- Job: one of two uprights that hold the lifting unit of a vertical dip coater above its base plate.
- Datum: the base's top face, at the upright's centre.
- Base: one M8 screw comes up through it on the centre line and reaches 20 mm into the upright.
- Three foot brackets hold the front, left and right faces, each by an M8 screw 44 mm up.
- Three cross-members, 40 mm square with an M8 thread in their ends, butt on the inner face at 590, 785 and 980 mm.
- On one upright, a cable box hangs on the front face by two M4 screws at 938.5 and 955 mm.
- A 3 mm cap closes the top.
- Room: the base ends 40 mm behind the centre.
- Load: 150 N down and 40 N m forward if the lift jams.
- Dry laboratory air with solvent vapour.
- 48 a year.

Screws are wanted on three sides and in the foot, so the post is 40 × 40 mm slotted 6063-T6 profile, sawn to length. Its slots take nuts for brackets and cable box without drilling, and its 6.8 mm core is tapped M8, 23 mm deep, for the base screw.

It is 997 mm long. With the 3 mm cap it ends flush with the top cross-member.

The section's second moment is about 110,000 mm⁴, so 40 N m gives 40,000 × 20/110,000 = 7 MPa at the foot. Stiffness and screw room set the size, not strength.

Three 9 mm holes cross the post for the cross-members' screws. They lie on the neutral plane for forward bending. Each is counterbored 13 mm deep from the outside, past the 12.2 mm slot, so the head bears on the solid core and not on the 4.5 mm lips. The foot is milled square, because it sets the post upright.

The part in FreeCAD (millimetres):

```python
"""Post."""

import math

import FreeCAD as App
import Part
from FreeCAD import Vector

BASE_TOP = 50
PROFILE, PROFILE_R, CORE = 40, 3, 6.8  # 40 x 40 profile, slot 8, core for M8
SLOT_OPEN, SLOT_LIP, SLOT_WIDE, SLOT_DEEP, SLOT_FLOOR = 8.2, 4.5, 20.4, 12.2, 11.6  # takes slot-8 nuts
VOID, VOID_AT = 5.6, 15
FRAME_TOP = 1050
POST_CAP_T = 3
POST_L = FRAME_TOP - BASE_TOP - POST_CAP_T
RUNG_PITCH = 195
RUNG_Z = [FRAME_TOP - PROFILE / 2 - k * RUNG_PITCH for k in (2, 1, 0)]
PROFILE_SUNK = 13  # screw heads bear on the core
CLEAR = {2.5: 2.9, 3: 3.4, 4: 4.5, 5: 5.5, 6: 6.6, 8: 9}
COUNTERBORE = {3: 6, 4: 8, 5: 10, 6: 11, 8: 14}
UP = Vector(0, 0, 1)
LEFT = Vector(-1, 0, 0)


def clearance(at, into, m, depth, sunk=0):
    holes = []
    for p in at:
        holes.append(Part.makeCylinder(CLEAR[m] / 2, depth, p, into))
        if sunk:
            holes.append(Part.makeCylinder(COUNTERBORE[m] / 2, sunk, p, into))
    return holes


def tapped(at, into, m, depth):
    return [Part.makeCylinder(m / 2, depth, p, into) for p in at]


def rounded_square(size, r, x=0, y=0):
    half = size / 2
    flat = half - r
    mid = flat + r * math.sqrt(0.5)
    side = Part.makeLine(Vector(half, -flat, 0), Vector(half, flat, 0))
    corner = Part.Arc(Vector(half, flat, 0), Vector(mid, mid, 0), Vector(flat, half, 0)).toShape()
    edges = []
    for k in range(4):
        edges += [e.rotated(Vector(0, 0, 0), UP, 90 * k) for e in (side, corner)]
    return Part.Face(Part.Wire(edges)).translated(Vector(x, y, 0))


def frame_section():
    face, neck, wide, floor = PROFILE / 2, SLOT_OPEN / 2, SLOT_WIDE / 2, SLOT_FLOOR / 2
    half = [(face - SLOT_DEEP, floor), (face - SLOT_DEEP + wide - floor, wide), (face - SLOT_LIP, wide), (face - SLOT_LIP, neck), (face + 1, neck)]
    points = [Vector(x, -y, 0) for x, y in half] + [Vector(x, y, 0) for x, y in half[::-1]]
    slot = Part.Face(Part.makePolygon(points + points[:1]))
    slots = [slot.rotated(Vector(0, 0, 0), UP, 90 * k) for k in range(4)]
    voids = [rounded_square(VOID, 1, x, y) for x in (-VOID_AT, VOID_AT) for y in (-VOID_AT, VOID_AT)]
    core = Part.Face(Part.Wire(Part.makeCircle(CORE / 2)))
    return rounded_square(PROFILE, PROFILE_R).cut(slots + voids + [core])


POST_RUNG_HOLES = clearance([Vector(PROFILE / 2, 0, z - BASE_TOP) for z in RUNG_Z], LEFT, 8, PROFILE, sunk=PROFILE_SUNK)
POST_END_HOLE = tapped([Vector(0, 0, 0)], UP, 8, 23)

post = frame_section().Faces[0].extrude(UP * POST_L)
post = post.cut(POST_RUNG_HOLES + POST_END_HOLE).removeSplitter()

result = post
Part.show(result)
```
